An oil cylinder pulls on a robot's arm to carry part of its weight. Its rod is the subject here.

- Pull: 37 to 63 kN, never a push, at every swing of the arm.
- One end screws into the piston: M24 × 1.5, then a register 28 mm across and 13 mm deep on the rod's side. The piston is 38 mm thick. Oil at up to 350 bar must not creep through this joint.
- The other end screws into an eye: M24 × 1.5, 33 mm deep.
- Piston face to eye face: 348 mm.
- It runs through a bush, a polyurethane seal and a wiper for a 36 mm rod.
- The gland comes within 41 mm of the eye. A bellows cuff grips the last 8 mm before the eye.
- Both ends are tightened with the rod held by a spanner.
- 300 a year; coolant spray outside.

With pull only, buckling drops out and the threads decide. The weakest section is the undercut beside each thread, 21.6 mm across: 63,000 / 366 = 172 MPa. C45 bears that.

The rod is turned from both ends, ground, hard-chromed and ground again to 35.96 mm, so the seal runs on a smooth, hard surface that resists rust. It measures 348 mm between shoulders and 416 overall.

At the piston end a 28 mm spigot, 12 mm long, centres the piston. It carries an O-ring groove that closes the oil's way along the thread. Beyond it the M24 × 1.5 reaches to the piston's far face. At the eye end the stud is 30 mm long, 4 of undercut and 26 of thread. That is 3 less than the hole, so the shoulder seats.

Two flats, 32 mm across, take the spanner. They lie between 11 and 37 mm from the eye: clear of the cuff, and just outside the gland at the shortest stroke, so their edges never reach the seal at work. But the gland is slid on over the eye's end once the piston is fitted, and its seal and wiper then cross the flats. The seal's lips sink up to 0.5 mm into them and the wiper's 0.8 mm, and a square end could cut both. So each flat is rounded by 1 mm at both ends. Its long edges run the way the seal slides, and meet the rod at a blunt 153°. All these edges are polished after the last grinding.

The part in FreeCAD (millimetres):

```python
"""Piston rod. Its shoulder on the piston's face lies on z = 0, and the eye's face on z = 348."""

import FreeCAD as App
import Part
from FreeCAD import Vector


def groove(top, floor, z, wide):
    return [(top, z), (floor, z), (floor, z + wide), (top, z + wide)]


def ring_groove(r, z, top=None, cord=3):
    """The corners of an O-ring's groove round a spigot; it squeezes the cord by a fifth and is filled to three quarters."""
    (deep, wide), top = GROOVE[cord], top or r - PLAY
    return groove(top, r - deep, z - wide / 2, wide)


GROOVE = {2: (1.5, 2.6), 3: (2.3, 4)}  # by the cord: depth, width
PLAY = 0.02
ROD_R = 18
STUD = 30
ROD_LENGTH = 348
PISTON_T = 38
PISTON_LAND = 12
PISTON_RING = -6
PISTON_ROD = [(0, -PISTON_T), (12, -PISTON_T, 1.5), (12, -PISTON_LAND - 4), (10.8, -PISTON_LAND - 4), (10.8, -PISTON_LAND), (14 - PLAY, -PISTON_LAND, 1),
              *ring_groove(14, PISTON_RING), (14 - PLAY, 0), (ROD_R - PLAY, 0, 0.5), (ROD_R - PLAY, ROD_LENGTH, 1.5), (10.8, ROD_LENGTH), (10.8, ROD_LENGTH + 4),
              (12, ROD_LENGTH + 4), (12, ROD_LENGTH + STUD, 1.5), (0, ROD_LENGTH + STUD)]
# The spanner flats: half the width across them, their ends, and the round there, over which seal and wiper are slid. Their edges are polished.
FLAT_X, FLAT_START, FLAT_END, FLAT_ROUND = 16, ROD_LENGTH - 36, ROD_LENGTH - 12, 1
# What is cut away: a disc with a flared rim, less the core between the flats
FLAT_DISC = [(0, FLAT_START), (ROD_R, FLAT_START, FLAT_ROUND), (ROD_R, FLAT_START - 3), (ROD_R + 2, FLAT_START - 3),
             (ROD_R + 2, FLAT_END + 3), (ROD_R, FLAT_END + 3), (ROD_R, FLAT_END, FLAT_ROUND), (0, FLAT_END)]


def point(corner):
    return Vector(0, corner[0], corner[1])


def spin(corners, rounded=False):
    """Revolves corners (r, z) about the z axis; a corner (r, z, c) is broken by c, or rounded by that radius."""
    edges = []
    last = point(corners[-1])
    for before, corner, after in zip(corners[-1:] + corners, corners, corners[1:] + corners[:1]):
        here = point(corner)
        if len(corner) > 2:
            size = corner[2]
            start, end = [here + (point(p) - here).normalize() * size for p in (before, after)]
            edges.append(Part.LineSegment(last, start).toShape())
            if rounded:
                centre = start + end - here
                middle = centre + (here - centre).normalize() * size
                edges.append(Part.Arc(start, middle, end).toShape())
            else:
                edges.append(Part.LineSegment(start, end).toShape())
            last = end
        else:
            edges.append(Part.LineSegment(last, here).toShape())
            last = here
    return Part.Face(Part.Wire(edges)).revolve(Vector(0, 0, 0), Vector(0, 0, 1), 360)


core = Part.makeBox(2 * FLAT_X, 60, FLAT_END - FLAT_START + 8, Vector(-FLAT_X, -30, FLAT_START - 4))
flats = spin(FLAT_DISC, rounded=True).cut(core)

piece = spin(PISTON_ROD).cut(flats)

result = piece
Part.show(result)
```
